In the nose of an indoor delivery robot, a laser scanner and a small stereo camera must stand at a fixed height over the steel chassis plate. Measured from the plate's top under the scanner's axis, with x across and y rearward, both devices have their bases 34 mm up. The scanner is 60 × 60 mm and 190 g, with M3 threads in its base at x ±18, y ±18; the camera weighs 40 g and has M3 threads at x ±18, y −48; the plate offers M4 threads at x ±49, y −6 and +16, and ends at y −28, so the camera hangs out beyond it, and 2,000 sets are built a year.

Both devices are light and share one level, so a single folded strip can hold them and keep them aligned with each other. I use 2 mm steel, laser-cut, folded into a hat and zinc-plated.

The top is 40 mm wide along the robot. The legs stand 66 mm apart inside, which leaves the scanner's screws free to be driven from below before the bridge goes onto the plate. The feet turn outward, where the M4 screws can be reached from above beside the 60 mm scanner.

A flat tongue, 54 mm wide, runs 40 mm forward from the top and carries the camera past the plate's edge. It also takes the scanner's front pair of screws. It needs no fold of its own, because the camera's base is level with the scanner's.

CAD program (build123d, mm):

```python
"""Lidar bridge. The origin is the robot's, on the floor: the plate's top under the scanner's axis is at (0, -216, 78)."""

from build123d import *

def both(points):
    """The points and their mirror images across x = 0."""
    return [(side * p[0], *p[1:]) for p in points for side in (1, -1)]


CLEAR = {2.5: 2.9, 3: 3.4, 4: 4.5, 5: 5.5, 6: 6.6, 8: 8.4, 10: 10.5}
CHIN_CAMERA_Y = -269
CHASSIS_Z = 70
CHASSIS_T = 8
CHASSIS_TOP = CHASSIS_Z + CHASSIS_T
LIDAR_Y = -216
SHEET_T = 2
LIDAR_SEAT = 112
LIDAR_HOLES, LIDAR_FEET = [(x, LIDAR_Y + y) for x in (-18, 18) for y in (-18, 18)], both([(49, LIDAR_Y + y) for y in (-6, 16)])
CAMERA_HOLES = (-18, 18)
CAMERA_OFF = 5


def mirrored(half):
    """The points of a symmetrical line, from its half on +x."""
    return [*half, *[(-x, y) for x, y in half[::-1]]]


def sheet_profile(points, t, radius):
    """The section of a bent strip along its middle line; radius is that inside the bends."""
    with BuildSketch() as section:
        with BuildLine():
            FilletPolyline(*points, radius=radius + t / 2)
        trace(line_width=t)
    return section.sketch.clean()


def round_holes(spots, d):
    with BuildSketch() as holes:
        with Locations(*spots):
            Circle(d / 2)
    return holes.sketch


def hat(half, top, foot):
    """The middle line of a bridge that stands on the chassis plate; half and top are inside."""
    x, low, high = half + SHEET_T / 2, CHASSIS_TOP + SHEET_T / 2, top + SHEET_T / 2
    return mirrored([(foot, low), (x, low), (x, high)])


BRIDGE_LINE = hat(33, LIDAR_SEAT - SHEET_T, LIDAR_FEET[0][0] + 8)
CHIN_CAMERA_HOLES = [(x, CHIN_CAMERA_Y + CAMERA_OFF) for x in CAMERA_HOLES]

with BuildPart() as bridge:
    extrude(Plane.XZ.offset(-LIDAR_Y - 5) * sheet_profile(BRIDGE_LINE, SHEET_T, SHEET_T), amount=20, both=True)
    with BuildSketch(Plane.XY.offset(LIDAR_SEAT)):  # tongue for the chin camera
        with Locations((0, LIDAR_Y - 35)):
            Rectangle(54, 40)
    extrude(amount=-SHEET_T)
    extrude(round_holes(LIDAR_FEET, CLEAR[4]), amount=CHASSIS_TOP + SHEET_T, mode=Mode.SUBTRACT)
    extrude(round_holes(LIDAR_HOLES + CHIN_CAMERA_HOLES, CLEAR[3]), amount=LIDAR_SEAT, mode=Mode.SUBTRACT)

result = bridge.part
```
